In the drive of a robot wrist's last axis, this gear takes the motor's torque from a pinion of 13 teeth, module 1, profile shift +0.4 and 12 mm face, on centres of 69 mm. It sits on a 15 mm shaft between a shoulder and a circlip 15 mm apart, with a 5 × 5 × 12 mm key in the shaft, and the middle of the pinion's face lies 5 mm from the shoulder. The torque on the shaft reverses all day with a peak of 32.5 N m, any looseness shows at the tool, the gear runs in oil, and 1,500 are needed a year.

A key alone would work loose under reversing torque. The bore is therefore ground about 0.02 mm under the shaft's 15 mm, and the gear is warmed and shrunk on. At friction of 0.12 the fit holds more than 50 N m, against a peak of 32.5 N m. The keyway, 5 mm wide, is only a reserve.

On 69 mm centres the mate's 13 teeth leave 125 here, with a shift of −0.4 to match. The face is 10 mm, narrower than the pinion's, so the pinion covers it even if it sits 1 mm off. A 28 mm hub adds 5 mm and fills the seat between shoulder and circlip. The disc has no web or holes, as it is thin already.

It is hobbed from 16MnCr5 and case-hardened, then ground in the bore, on both faces and on the flanks, which removes the run-out of the quench.

The part in build123d (millimetres):

```python
"""Turn wheel."""

import math
from collections import namedtuple
from build123d import *

X = Vector(1, 0, 0)
Y = Vector(0, 1, 0)
Z = Vector(0, 0, 1)
BOTH = (-1, 1)
Gear = namedtuple("Gear", "module teeth shift width bore hub hub_length key", defaults=(0, 0, 0, None))
Key = namedtuple("Key", "width height sunk in_hub length")


def polar(radius, angle, way=Z):
    """A step square to way, turned about the X, Y or Z axis from the next one."""
    first, second = (Y, Z) if way.X else (Z, X) if way.Y else (X, Y)
    return (first * math.cos(math.radians(angle)) + second * math.sin(math.radians(angle))) * radius


LEAD_IN = 0.6
PLAY = 0.04
SHORT_KEY = Key(5, 5, 3, 2.3, 12)
BACKLASH = {0.8: 0, 1: 0.005, 2: 0.02, 2.5: 0.05}
PRESSURE_ANGLE = 20
TURN_WHEEL = Gear(1, 125, -0.4, 10, 15, 28, 5, SHORT_KEY)


def shrunk_bore(gear):
    """The hub is warmed to 170 C and shrunk on: friction carries the reversing torque, and the key only backs it up."""
    return round(0.9987 * gear.bore, 3)


def outline(points, blend=0):
    """A flat face through (x, y) or (x, y, corner radius)."""
    with BuildSketch(mode=Mode.PRIVATE) as sketch:
        area = sum(a[0] * b[1] - a[1] * b[0] for a, b in zip(points, [*points[1:], points[0]]))
        Polygon(*[p[:2] for p in (points if area > 0 else points[::-1])], align=None)
        for x, y, *radius in points:
            if size := radius[0] if radius else blend:
                fillet(sketch.vertices().sort_by_distance((x, y, 0))[0], size)
    return sketch.face()


def panel(size, corner=0, at=(0, 0)):
    return outline([(at[0] + a * size[0] / 2, at[1] + b * size[1] / 2) for a, b in ((-1, -1), (1, -1), (1, 1), (-1, 1))], corner)


def span(x0, x1, y0, y1, corner=0):
    return panel((abs(x1 - x0), abs(y1 - y0)), corner, ((x0 + x1) / 2, (y0 + y1) / 2))


def prism(face, start, end, plane=Plane.XY, mode=Mode.ADD, taper=0):
    """A face extruded from one height over a plane to another."""
    placed = plane.offset(start) * face
    return extrude(placed if end > start else -placed, abs(end - start), taper=taper, mode=mode)


def turned(profile, plane=Plane.XY, mode=Mode.ADD):
    """A profile of (radius, height) revolved about a plane's normal."""
    revolve(plane.location * (Plane.XZ * outline(profile)), Axis(plane.origin, plane.z_dir), mode=mode)


def broken(points, edge=LEAD_IN):
    """An anticlockwise profile with its square outer corners chamfered."""
    result = []
    for a, b, c in zip([points[-1], *points], points, [*points[1:], points[0]]):
        before, after = Vector(*a) - Vector(*b), Vector(*c) - Vector(*b)
        if b[0] and abs(before.dot(after)) < 1e-6 and before.cross(after).Z < 0 and min(before.length, after.length) > 1.2:
            result += [tuple(Vector(*b) + way.normalized() * edge)[:2] for way in (before, after)]
        else:
            result.append(b)
    return result


def stepped(start, outside, inside=()):
    """The profile of a turned piece: from its start, each diameter up to a height, outside and inside."""
    def side(steps):
        return [(d / 2, z) for (d, top), bottom in zip(steps, [start, *(z for _, z in steps)]) for z in (bottom, top)]
    return broken(side(outside) + side(inside or [(0, outside[-1][1])])[::-1])


def involute(angle):
    return math.tan(angle) - angle


def tip_diameter(gear):
    return gear.module * (gear.teeth + 2 + 2 * gear.shift)


def base_radius(gear):
    return gear.module * gear.teeth / 2 * math.cos(math.radians(PRESSURE_ANGLE))


def half_gap(gear, backlash, radius):
    """Half the angle between a gap's involutes, at a radius."""
    m, angle = gear.module, math.radians(PRESSURE_ANGLE)
    width = m * (math.pi / 2 - 2 * gear.shift * math.tan(angle)) + backlash
    return math.degrees(width / (m * gear.teeth) - involute(angle) + involute(math.acos(base_radius(gear) / radius)))


def tooth_line(gear, backlash, beyond=0):
    """The line round involute teeth; a hub's spline reaches beyond their tips and roots."""
    root, tip = tip_diameter(gear) / 2 - 2.25 * gear.module - beyond, tip_diameter(gear) / 2 + 0.05 + beyond
    foot, step, edges = max(base_radius(gear), root), 360 / gear.teeth, []
    half = {r: half_gap(gear, backlash, r) for r in (foot, 0.6 * foot + 0.4 * tip, tip)}
    for k in range(gear.teeth):
        middle = (k + 0.5) * step
        for s in BOTH:
            edges.append(Edge.make_three_point_arc(*[polar(r, middle + s * a) for r, a in half.items()]))
            if root < foot:
                edges.append(Edge.make_line(polar(root, middle + s * half[foot]), polar(foot, middle + s * half[foot])))
        edges.append(Edge.make_line(polar(root, middle - half[foot]), polar(root, middle + half[foot])))
        edges.append(Edge.make_line(polar(tip, middle + half[tip]), polar(tip, middle + step - half[tip])))
    return Wire(edges)


def toothed(gear, start=0):
    """Cuts the gaps of a spur gear or a spline into its blank."""
    gaps = Face(Wire.make_circle(tip_diameter(gear) / 2 + 1), [tooth_line(gear, BACKLASH[gear.module])])
    prism(gaps, start, start + gear.width, mode=Mode.SUBTRACT)


def gear_profile(gear, *recess):
    length = gear.width + gear.hub_length
    return stepped(0, [(tip_diameter(gear), gear.width)] + [(gear.hub, length)] * bool(gear.hub), [*recess, (shrunk_bore(gear) if gear.key else gear.bore + PLAY / 2, length)])


gear = TURN_WHEEL

with BuildPart() as wheel:
    turned(gear_profile(gear))
    prism(span(0, gear.bore / 2 + gear.key.in_hub, -gear.key.width / 2, gear.key.width / 2), 0, gear.width + gear.hub_length, mode=Mode.SUBTRACT)
    toothed(gear)

result = wheel.part
```
